- Left half of a cart's outer wall. Datum: cart's centre on the floor; x rearwards, y right, z up.
- Encloses a floor plate 794 × 564, corners R62, underside at z 30; the deck's top is at z 290.
- Meets the right half at y 215, both ends.
- Wheel: 155 across, axis x 0, z 77.5; sprung, 7.6 up and down. Its tyre reaches out to y −267.
- Scanners at both ends look out over z 88 to 160, outside x ±325.
- Light bands, 19 high at z 203.5, round the corners outside x ±330, y ±170.
- Battery, 156 × 108, enters at x 205, z 152.
- Buttons, 22 mm: x −212, −177, −142, z 255. Stop recess, 58 square: x −276, z 245.
- Front, z 262: M12 at y ±55, M16 at y 0. Rear: 60 mm speaker, z 236, four M4 at ±33.
- Bumpers, z 45: M4 at y ±60, ±190; 15 mm plug at y −105 front, 105 rear.
- 100 a year.

At this number the wall can't pay for press tools, so it is 2 mm DC01, laser-cut flat with every opening and then rolled at two corners to R65. The half runs round the left side and across both ends to y 215, just before the next corner. The butt welds therefore lie in flat sheet, where they can be ground flush.

The scanners' view cuts each end wall right through, leaving a lower and an upper band that hang together only at the side. The sheet is limp until it is welded up, so the cut edges that hands meet are broken 0.3 mm by hand before rolling. The wheel opening has an 84 mm radius, 6.5 mm more than the tyre. The tyre can rise 7.6 mm, but it runs 16 mm behind the wall and so can't strike the opening's edge. The battery's opening, 208 × 118 mm, leaves at least 4 mm round the pack. The bumper plugs pass 18 mm holes.

The model, in CadQuery:

```python
"""Left skin."""

import cadquery as cq

CLEAR = {3: 3.4, 4: 4.5, 5: 5.5, 6: 6.6, 8: 9, 10: 11}
EDGE_BREAK = 0.3  # on cut edges that a hand meets
SEAM = 0.1  # gap at a weld
FRONT = -1
REAR = 1
BOTH = (-1, 1)


def grid(x, y, cx=0, cy=0):
    """Four spots, x and y from a centre."""
    return [(cx + a * x, cy + b * y) for a in BOTH for b in BOTH]


LENGTH, WIDTH, CORNER_R = 800, 570, 65
SKIRT_Z, DECK_Z, SKIN_T = 30, 290, 2
SKIN_WELD_Y = WIDTH / 2 - CORNER_R - 5  # ground flush
SLOT_X, SLOT_Z0, SLOT_Z1, SLOT_R = 325, 88, 160, 3
LIGHT_X, LIGHT_Y, LIGHT_Z, LIGHT_H = 330, 170, 203.5, 19
ARCH_R = 84
ARCH_Z = 78
HATCH_X = 205
HATCH_Z = 153
HATCH_W = 208
HATCH_H = 118
HATCH_R = 14
STOP_X = -276
STOP_Z = 245
POCKET_W = 58
POCKET_R = 6
PANEL_HOLE = 22.3  # IEC 60947-5-1
LEFT_BUTTONS = [(-212 + 35 * k, 255) for k in range(3)]
PUCK_Y = 55
PUCK_Z = 262
SPEAKER_Z = 236
SPEAKER_CAN = 60
SPEAKER_SCREWS = grid(33, 33)
BUMPER_Z = 45
BUMPER_SCREWS = (-190, -60, 60, 190)
BUMPER_LEAD = (105, 0)
BUMPER_PLUG_HOLE = 18


def side(x, z):
    """The left face, looking out, with its y up."""
    return cq.Workplane("XZ", origin=(x, -WIDTH / 2, z))


def end(e, z):
    """A face that looks out to end e, with its y up."""
    return cq.Workplane(cq.Plane(origin=(e * LENGTH / 2, 0, z), xDir=(0, e, 0), normal=(e, 0, 0)))


def bores(plane, spots, d):
    return plane.pushPoints(spots).circle(d / 2).extrude(-SKIN_T)


def window(x, z, w, h, r, depth):
    return side(x, z).rect(w, h).extrude(-depth).edges("|Y").fillet(r)


CENTRE = [(0, 0)]


def is_cut_edge(e):
    """The butt welds' edges stay square, and so do the round holes, which fittings and screws cover."""
    c = e.Center()
    across_sheet = e.Length() < SKIN_T + SEAM
    at_weld = abs(c.y - SKIN_WELD_Y) < SEAM
    corner_tangent = (
        e.geomType() == "LINE"
        and abs(c.x) > LENGTH / 2 - CORNER_R - SEAM
        and c.y < CORNER_R - WIDTH / 2 + SEAM
    )
    return not (e.IsClosed() or across_sheet or at_weld or corner_tangent)


# One side of the skin with its two corners, as far as the weld in each end.
skin = (
    cq.Workplane("XY", origin=(0, 0, SKIRT_Z))
    .rect(LENGTH, WIDTH)
    .extrude(DECK_Z - SKIRT_Z)
    .edges("|Z")
    .fillet(CORNER_R)
    .faces("|Z")
    .shell(-SKIN_T)
    .cut(
        cq.Workplane("XY", origin=(0, SKIN_WELD_Y, 0))
        .box(2 * LENGTH, WIDTH, 2 * DECK_Z, centered=(True, False, False))
    )
)

for e in BOTH:
    skin = skin.cut(
        window(
            e * LENGTH / 2,
            (SLOT_Z0 + SLOT_Z1) / 2,
            LENGTH - 2 * SLOT_X,
            SLOT_Z1 - SLOT_Z0,
            SLOT_R,
            WIDTH,
        )
    )
    for a in BOTH:
        skin = skin.cut(
            cq.Workplane("XY", origin=(e * LENGTH / 2, a * WIDTH / 2, LIGHT_Z))
            .box(LENGTH - 2 * LIGHT_X, WIDTH - 2 * LIGHT_Y, LIGHT_H)
        )
    skin = skin.cut(bores(end(e, BUMPER_Z), [(y, 0) for y in BUMPER_SCREWS], CLEAR[4]))

skin = (
    skin.cut(bores(side(0, ARCH_Z), CENTRE, 2 * ARCH_R))
    .cut(cq.Workplane("XY").box(2 * ARCH_R, WIDTH, ARCH_Z, centered=(True, True, False)))
    .cut(window(STOP_X, STOP_Z, POCKET_W, POCKET_W, POCKET_R, SKIN_T))
    .cut(bores(side(0, 0), LEFT_BUTTONS, PANEL_HOLE))
    .cut(window(HATCH_X, HATCH_Z, HATCH_W, HATCH_H, HATCH_R, SKIN_T))
    .cut(bores(end(FRONT, PUCK_Z), [(-PUCK_Y, 0), (PUCK_Y, 0)], 12.4))
    .cut(bores(end(FRONT, PUCK_Z), CENTRE, 16.4))
    .cut(bores(end(REAR, SPEAKER_Z), CENTRE, SPEAKER_CAN + 2))
    .cut(bores(end(REAR, SPEAKER_Z), SPEAKER_SCREWS, CLEAR[4]))
)
for e in BOTH:
    skin = skin.cut(bores(end(e, BUMPER_Z), [BUMPER_LEAD], BUMPER_PLUG_HOLE))

# By hand, on both faces of the flat sheet.
result = skin.edges().filter(is_cut_edge).chamfer(EDGE_BREAK)
```
